An actuator raises a hospital bed's backrest by pushing on a pair of levers below the hinge; the knee section works the same way. This is one lever, 800 a year.

Datum is the hinge axis with the section flat; "forward" points along the section.

- The lever is fixed to a 40 x 40 x 2 mm steel cross tube centred 45 mm forward, level with the hinge.
- Actuator pin: 12 mm, centred 75 mm behind and 106 mm below the hinge.
- The actuator's eye is 34 mm wide and sits between the two levers.
- The section turns through up to 70 degrees while the push stays nearly level, so the force passes through square to the lever.
- Push: 6 kN for the pair.

Each lever takes 3 kN at a pin 160 mm from the tube's centre, so it is a cantilever in its own plane. A 6 mm S355 plate, laser cut, puts all its width where the bending is.

It widens from a 17 mm radius round the pin to about 63 mm at the tube's lower corner. There, with the force square to the lever, the bending is 3 kN x 132 mm = 396 Nm, or about 100 MPa. The pin bears on the plate at 3,000 / (12 x 6) = 42 MPa.

The root is cut as a saddle. It runs under the tube and 30 mm up both sides, giving 100 mm of edge to weld. That resists twisting far better than a butt joint on one face, and the saddle also sets the lever's angle in the jig. A 40 mm tube may measure up to 40.5 mm, so many levers with a saddle of exactly 40 mm wouldn't go on. The saddle is therefore 40.6 mm wide; the tube's flat underside still sets the angle. The 12 mm hole is reamed in line with its partner's after welding.

The part in build123d (millimetres):

```python
"""Lever. Hangs from a torque tube; its origin is the section's hinge."""

import math
from build123d import *

TORQUE_OFFSET = 45
LEVER_LENGTH = 130
LEVER_ANGLE = 35
SQUARE_TUBE = (40, 40, 1.5)  # only the width is used here; the lever's own tube has a wall of 2
SADDLE_PLAY = 0.6  # across the tube, which may measure up to 40.5
LUG = 6
SMALL_PIN_D = 12
FORK_R = 17


def outline(corners):
    """A flat face through corners (x, y) or (x, y, radius)."""
    points, runs, edges = [Vector(*c[:2]) for c in corners], [], []
    for k, corner in enumerate(corners):
        here, radius = points[k], corner[2] if len(corner) > 2 else 0
        back, on = (points[k - 1] - here).normalized(), (points[(k + 1) % len(points)] - here).normalized()
        half = math.radians(back.get_angle(on)) / 2
        reach = radius / math.tan(half)
        runs.append((here + back * reach, radius and here + (back + on).normalized() * (radius / math.sin(half) - radius), here + on * reach))
    for (start, middle, end), following in zip(runs, runs[1:] + runs[:1]):
        if isinstance(middle, Vector):
            edges.append(Edge.make_three_point_arc(start, middle, end))
        if (following[0] - end).length > 1e-6:
            edges.append(Edge.make_line(end, following[0]))
    face = Face(Wire(edges))
    return face if face.normal_at().Z > 0 else -face


def tangent(point, centre, radius, side):
    """Where a line from the point touches the circle; side 1 passes with the circle on its left."""
    dx, dy = point[0] - centre[0], point[1] - centre[1]
    angle = math.atan2(dy, dx) + side * math.acos(radius / math.hypot(dx, dy))
    return centre[0] + radius * math.cos(angle), centre[1] + radius * math.sin(angle)


def fork_plate(root, eye):
    """One cheek of a fork, upright in XZ: from the corners at its root out to a round eye for the small pin."""
    with BuildPart() as piece:
        with BuildSketch(Plane.XZ):
            add(outline([*root, tangent(root[-1], eye, FORK_R, 1), tangent(root[0], eye, FORK_R, -1)]))
            with Locations(eye):
                Circle(FORK_R)
                Circle(SMALL_PIN_D / 2, mode=Mode.SUBTRACT)
        extrude(amount=LUG / 2, both=True)
    return piece.part


LEVER_EYE = -LEVER_LENGTH * math.sin(math.radians(LEVER_ANGLE)), -LEVER_LENGTH * math.cos(math.radians(LEVER_ANGLE))

half = SQUARE_TUBE[0] / 2
saddle = half + SADDLE_PLAY / 2

result = fork_plate([(TORQUE_OFFSET + half + 8, -half - 10), (TORQUE_OFFSET + half + 8, 10), (TORQUE_OFFSET + saddle, 10), (TORQUE_OFFSET + saddle, -half), (TORQUE_OFFSET - saddle, -half),
                   (TORQUE_OFFSET - saddle, 10), (TORQUE_OFFSET - half - 10, 10)], LEVER_EYE)
```
